With the door off, a van's roller arm must swing back to its stop by itself. Two springs share the work; this is the upper one.

Datum: the pivot axis and the arm's middle plane, arm on its stop.

- The arm's upper face is at z = 7.5 mm. From it rises a boss, tapering from 20.2 to 18.5 mm across.
- The bracket's ear closes the space at z = 18.5 mm.
- The arm's back edge passes near x = -25, y = 7 mm and can be hooked.
- The bracket's web runs along x from 19 mm, its inner face at y = -6.5 mm, with a 3.2 mm inside bend radius up to the ear's level.
- Torque: at least 0.1 N m on the stop, at most 0.7 N m after 75° of swing. The arm swings out clockwise seen from above; the torque turns it back anticlockwise.
- 50,000 swings, road salt, -30 to +80 °C.
- 50,000 a year.

About 11 mm of height round a boss suits a torsion spring. I use 1.6 mm music wire, 3.2 turns at a mean diameter of 24 mm. With its legs it gives about 4.1 N mm per degree. Fitted with 28° of wind-up it holds 0.115 N m on the stop and reaches 0.42 N m after 75° more. That is about 1050 MPa in the wire, roughly half its 2050 MPa strength.

Winding shrinks the coil by about 0.7 mm in radius. It starts 1.2 mm clear of the boss, so it never binds. The 1.8 mm pitch leaves room for the extra part-turn.

The inner leg runs 23.5 mm over the arm's face and bends down behind its back edge. The outer leg has a knee and touches the bracket only by its tip, 52 mm along, so its whole length springs. The bends have a 2.5 mm radius. The program draws the spring as fitted, with the arm on its stop. It must be coiled with 28° less turn, about 3.13 turns at a mean diameter of 24.6 mm, or it would hold no torque there. The wire is stress relieved, zinc plated and baked.

CAD program (FreeCAD, mm):

```python
"""The upper spring as fitted, wound up by 28° with the arm on its stop; the free spring has 28° less turn."""

import math

import FreeCAD as App
import Part
from FreeCAD import Vector

SHEET, BEND_R = 4, 3.2
HALF_H = 22.5
FACE_Y = -10.5  # the web's outer face
INNER_H = HALF_H - SHEET
FLAT_H = INNER_H - BEND_R
BEND_Y = FACE_Y + SHEET + BEND_R  # where the flat of a flange begins
WIRE, COIL_R, COIL_PITCH, COIL_Z = 1.6, 12, 1.8, 10.2
COIL_START, COIL_END, COIL_TURNS = 226, 300, 3  # the angles at which the legs leave a coil, and the whole turns between
ARM_LEG, HOOK_Z, WIRE_BEND_R = 23.5, 1, 2.5  # the inner leg hooks behind the arm
LEG_END_X, LEG_LIFT = 52, 2.5  # the outer leg bears on the web by its tip alone, so that all of it springs


def spring_path():
    """The upper spring: its turns, the corners from the hook's tip to the coil, and those from the coil to the other tip."""
    turns = COIL_TURNS + (COIL_END - COIL_START) / 360
    a, b = math.radians(COIL_START), math.radians(COIL_END)
    start = Vector(COIL_R * math.cos(a), COIL_R * math.sin(a), COIL_Z)
    corner = start - Vector(-math.sin(a), math.cos(a), 0) * ARM_LEG
    end = Vector(COIL_R * math.cos(b), COIL_R * math.sin(b), COIL_Z + turns * COIL_PITCH)
    way = Vector(-math.sin(b), math.cos(b), 0)
    seat_y = BEND_Y - math.sqrt((BEND_R - WIRE / 2) ** 2 - (end.z - FLAT_H) ** 2)  # the tip lies in the bend of the channel
    knee = end + way * ((seat_y + LEG_LIFT - end.y) / way.y)
    return turns, [Vector(corner.x, corner.y, HOOK_Z), corner, start], [end, knee, Vector(LEG_END_X, seat_y, knee.z)]


def bent_wire(points, radius):
    """The edges of a wire from the first point to the last, bent by the radius at the middle one."""
    first, corner, last = points
    u = (first - corner).normalize()
    v = (last - corner).normalize()
    half = u.getAngle(v) / 2
    setback = radius / math.tan(half)
    p1 = corner + u * setback
    p2 = corner + v * setback
    middle = corner + (u + v).normalize() * (radius / math.sin(half) - radius)
    return [
        Part.LineSegment(first, p1).toShape(),
        Part.Arc(p1, middle, p2).toShape(),
        Part.LineSegment(p2, last).toShape(),
    ]


turns, inner, outer = spring_path()
hook = bent_wire(inner, WIRE_BEND_R)
coil = Part.makeHelix(COIL_PITCH, turns * COIL_PITCH, COIL_R)
coil.Placement = App.Placement(Vector(0, 0, COIL_Z), App.Rotation(Vector(0, 0, 1), COIL_START))
leg = bent_wire(outer, WIRE_BEND_R)
path = Part.Wire(hook + coil.Edges + leg)

profile = Part.Wire(Part.makeCircle(WIRE / 2, inner[0]))
spring = path.makePipeShell([profile], True, True)

result = spring
Part.show(result)
```
